Front and rear of a robot's plastic chest each hang on the steel mast by a small bracket. One design must serve both places. y counts outward from the mast's middle, z from the floor.

- Mast side: M4 threads at x ±55, z 1129, with bearing faces at y 46.
- Chest side: two posts end at y 80, x ±28, z 1174. In front, the posts hold M4 threads and the screws come from the mast. At the rear, the screws come from outside and need M4 threads in the bracket.
- The front chest must be adjustable by 0.7 mm each way to set its seams.
- A cable harness runs down the mast and wants tying here.
- A push of 130 N on the chest, inward; more would move or tip the robot.
- Keep it light, since it sits high.

120 a year.

The two screw faces are parallel, 34 mm apart in depth and 45 in height. A Z of bent sheet joins them with two bends, and aluminium 5052-H32 keeps the weight down.

It is 135 wide and 2 thick. The lower flange lies on the mast's faces at y 46, with 4.5 mm holes. The shelf's top is at z 1150, and the other flange rises from there with its outer face at y 80.

The upper holes are 5.4 mm. That size takes a self-clinching M4 nut for the rear. Left empty in front, it gives an M4 screw 0.7 mm each way. So one blank does both jobs.

Four 5 mm holes in the lower flange hold cable ties. They lie on the screw line, the weakest section: 130 N x 45 mm = 5.9 N m on the remaining 106 x 2 mm gives 83 MPa, less than half of the 193 MPa at which this alloy typically yields.

CAD program (CadQuery, mm):

```python
"""Chest shelf."""

import cadquery as cq

CLEAR = {3: 3.4, 4: 4.5, 5: 5.5, 6: 6.6, 8: 9}  # clearance holes, ISO 273
CLINCH = {3: (4.2, 6.3, 1.5), 4: (5.4, 7.9, 2), 6: (8.7, 11, 4)}  # self-clinching nuts: hole, body, height
RIVET_HT = 1
TUBE = 25
BEAM = 40
UPRIGHT_X = 55
UPRIGHT_Y = (BEAM + TUBE) / 2
MAST_FACE = UPRIGHT_Y + TUBE / 2
MAST_SEAT = MAST_FACE + RIVET_HT  # what is screwed to an upright bears on its rivet nuts
SHELF_T = 2
SHELF_DROP = 30
SHELF_RISE = 38
CHEST_SHELF = (1150, 80, 135, 28)
SHELF_SCREW, RIB_ABOVE = 21, 24
BOTH = (1, -1)


def rib_screws(*shelves):
    return [(side * x, top + RIB_ABOVE) for top, _, _, x in shelves for side in BOTH]


def bend(y, z):
    """Selects the lengthwise edge at y, z."""
    return cq.selectors.NearestToPointSelector((0, y, z))


size = CHEST_SHELF
t = SHELF_T

top, reach, width, _ = size
part = (
    cq.Workplane("YZ")
    .polyline([
        (MAST_SEAT, top - SHELF_DROP),
        (MAST_SEAT + t, top - SHELF_DROP),
        (MAST_SEAT + t, top - t),
        (reach, top - t),
        (reach, top + SHELF_RISE),
        (reach - t, top + SHELF_RISE),
        (reach - t, top),
        (MAST_SEAT, top),
    ])
    .close()
    .extrude(width / 2, both=True)
    .edges(bend(MAST_SEAT + t, top - t) + bend(reach - t, top))
    .fillet(t)
    .edges(bend(MAST_SEAT, top) + bend(reach, top - t))
    .fillet(2 * t)
)

upright_holes = (
    cq.Workplane("XZ")
    .pushPoints([(side * UPRIGHT_X, top - SHELF_SCREW) for side in BOTH])
    .circle(CLEAR[4] / 2)
    .extrude(-reach)
)
rib_holes = (
    cq.Workplane("XZ")
    .pushPoints(rib_screws(size))
    .circle(CLINCH[4][0] / 2)
    .extrude(-reach)
)
# the harness is tied to these
harness_holes = (
    cq.Workplane("XZ")
    .center(0, top - SHELF_SCREW)
    .rarray(20, 1, 4, 1)
    .circle(5 / 2)
    .extrude(-(MAST_SEAT + t))
)

result = part.cut(upright_holes).cut(rib_holes).cut(harness_holes)
```
